This small vertical shaft joins two plastic gears through a plain bearing. Measure from the floor of the lower gear's bore, upwards, in mm.

The lower gear's blind bore runs from 0 to 4. The bearing, 2.1 in diameter, runs from 4.3 to 18. The upper gear's blind bore starts at 18.1 and ends at 22. Both gear bores are 1.7, within 0.035 each way, and flare to 2.3 over the 0.3 next to their mouths. Both gears must stay tight without glue. The lower gear is fitted first; the shaft then goes up through the bearing, and the upper gear is pressed on.

It carries 8 mN m, with 19 at stall, at 330 rpm, in grease. 200,000 a year.

Torque hardly loads it: 19 mN m on a 1.8 mm section is 16 x 19 / (π x 1.8³) = 17 MPa. Fit and assembly decide the shape.

The middle is 2 mm in diameter and runs with 0.1 mm of clearance in the bearing. Both ends are reduced and carry straight knurls, 1.8 mm over the crests. That is 0.1 mm more than the gears' bores. With the crests held to 0.02 mm, the fit stays between 0.045 and 0.155 mm tight. Since the crests are smaller than the running diameter, the upper end passes through the bearing without scoring it.

The length is 22 mm, so both ends meet the floors of the bores and set the gears' distance. Low-carbon heading steel suits this: the ends are reduced and knurled without cutting, which pays at 200,000 a year.

The model, in CadQuery:

```python
"""Turret shaft."""

import cadquery as cq

SHAFT_D = 2
CLOSED_END = 1  # a pressed hub's bore is blind: its floor is the stop, and takes a central gate that leaves no knit line
SHAFT_KNURL_D = 1.8  # passes through the shaft's bearing
TURRET_PINION_L = 5
TURRET_PINION_Z, TURRET_SHAFT_L = 16, 22
OUTPUT_Z = 35.1


OUTPUT_L = TURRET_PINION_Z + TURRET_SHAFT_L + 2 * CLOSED_END - OUTPUT_Z


def stepped(start, end, *steps):
    """The profile of a shaft with chamfered ends; each step is (diameter, from, to), with a cone to the next."""
    flanks = [(d / 2, z) for d, *ends in steps for z in ends]
    return [(0, start), (flanks[0][0] - 0.2, start), *flanks, (flanks[-1][0] - 0.2, end), (0, end)]


SHAFT_KNURLS = (0.3, TURRET_PINION_L - CLOSED_END - 0.3), (TURRET_SHAFT_L + CLOSED_END - OUTPUT_L + 0.3, TURRET_SHAFT_L - 0.3)
TURRET_SHAFT_PROFILE = stepped(0, TURRET_SHAFT_L, (SHAFT_KNURL_D, *SHAFT_KNURLS[0]), (SHAFT_D, SHAFT_KNURLS[0][1] + 0.3, SHAFT_KNURLS[1][0] - 0.3), (SHAFT_KNURL_D, *SHAFT_KNURLS[1]))


result = cq.Workplane("XZ").polyline(TURRET_SHAFT_PROFILE).close().revolve(360, (0, 0), (0, 1))
```
